Ahead of each track of a weeding robot, leaves must be parted to both sides before the belt reaches them.

Measured from the front sprocket's axis, which runs 92 mm above the ground:
- the track unit's side plates have outer faces 116.7 mm apart and end 103 mm ahead;
- they have M5 threads 88 and 62 mm ahead, 8 mm below the axis, and one 67 mm ahead, 32 mm below;
- a rod loop with flattened ends, 16 mm wide, is screwed on outside over the upper two;
- the belt, 70 mm wide and 13 mm off centre, turns at a radius of 92 mm over its lugs and 83 mm between them;
- the belt must touch a 35 mm step, or a 15 degree ramp, before this part does.

If it hits a stone or post, one track can push with 450 N. Wet, gritty soil rubs it all season. Two per machine, 40 a year.

A prow folded from one sheet parts the leaves without joints to catch them. Grit would soon wear paint through, so the sheet is 304 stainless, 1.9 mm thick, with paint for looks rather than protection.

Straight cheeks lie on the plates' outer faces, and from 108 mm ahead they close to a tip at 173 mm. The slanted faces pass about 18 mm from the belt's corner.

The lower edge runs level at 36 mm from the tail to 66 mm ahead, then climbs to 54 mm at the shoulder and 78 mm at the tip. A belt lug meets a 35 mm step 72 mm ahead, where the edge is at 39 mm. Between two lugs the belt meets it only 60 mm ahead. An edge that climbed from 30 mm at the tail would touch the step 4 mm sooner, 64 mm ahead; under the level edge it passes with 1 mm to spare. A 15 degree ramp lies at 43 mm under the tip.

A 450 N hit on the tip can spread each cheek with 200 N, 20 mm ahead of the front screw. That is 4 N m, or about 145 MPa beside its 5.5 mm hole.

The part in OpenSCAD (millimetres):

```openscad
/* Crop divider. Forward is -x and z = 0 is the ground; the front sprocket's axis lies at x = -397, z = 92, and y = 0 is midway between the side plates. */

$fn = 96;
eps = 0.1;

T_SHEET = 1.9;
T_PLATE = 6.35;
CLEAR_5 = 5.5;
SIDES = [-1, 1];
FRAME_GAP = 104;
DIVIDER_X = [-570, -505, -447];
DIVIDER_Z = [36, 98];
DIVIDER_SCREW = [-464, 60];
LOOP_SCREWS = [[-485, 84], [-459, 84]];
DIVIDER_SWEEP = [54, 78];
NOSE_HALF = FRAME_GAP / 2 + T_PLATE;

tip = DIVIDER_X[0];
shoulder = DIVIDER_X[1];
tail = DIVIDER_X[2];
low = DIVIDER_Z[0];
knee = DIVIDER_SWEEP[0];
toe = DIVIDER_SWEEP[1];
slant = norm([tip - shoulder, NOSE_HALF]);

// The space inside the sheet, run on past the tail, with its corners rounded to r
// and its sides moved out by r - T_SHEET.
module nose(r) {
    run_on = tail + 20;
    offset(r = r) offset(delta = -T_SHEET)
        polygon([
            [run_on, -NOSE_HALF], [run_on, NOSE_HALF], [shoulder, NOSE_HALF],
            [tip, 0], [shoulder, -NOSE_HALF]
        ]);
}

// The section of the sheet; the inside bend radius is T_SHEET.
module folded() {
    difference() {
        nose(2 * T_SHEET);
        nose(T_SHEET);
        translate([tail, -2 * NOSE_HALF]) square([50, 4 * NOSE_HALF]);
    }
}

module drill(places, d, depth) {
    for (p = places)
        translate([p[0], 0, p[1]]) rotate([90, 0, 0])
            cylinder(d = d, h = depth, center = true);
}

difference() {
    translate([0, 0, low])
        linear_extrude(DIVIDER_Z[1] - low) folded();

    // level behind this, so that a 35 mm step passes under
    rotate([90, 0, 0])
        linear_extrude(4 * NOSE_HALF, center = true)
            polygon([
                [tail - 16, low - eps], [tail - 16, low], [shoulder + 4, knee],
                [tip - 5, knee], [tip - 5, low - eps]
            ]);

    // the cheeks' lower edges sweep up from knee to toe
    for (s = SIDES)
        translate([shoulder, s * NOSE_HALF, 0])
            rotate([0, 0, atan2(-s * NOSE_HALF, tip - shoulder)])
                rotate([90, 0, 0])
                    linear_extrude(4 * T_SHEET, center = true)
                        polygon([
                            [4, knee - eps], [4, knee], [slant - 4, toe],
                            [slant + 4, toe], [slant + 4, knee - eps]
                        ]);

    drill(concat(LOOP_SCREWS, [DIVIDER_SCREW]), CLEAR_5, 160);
}
```
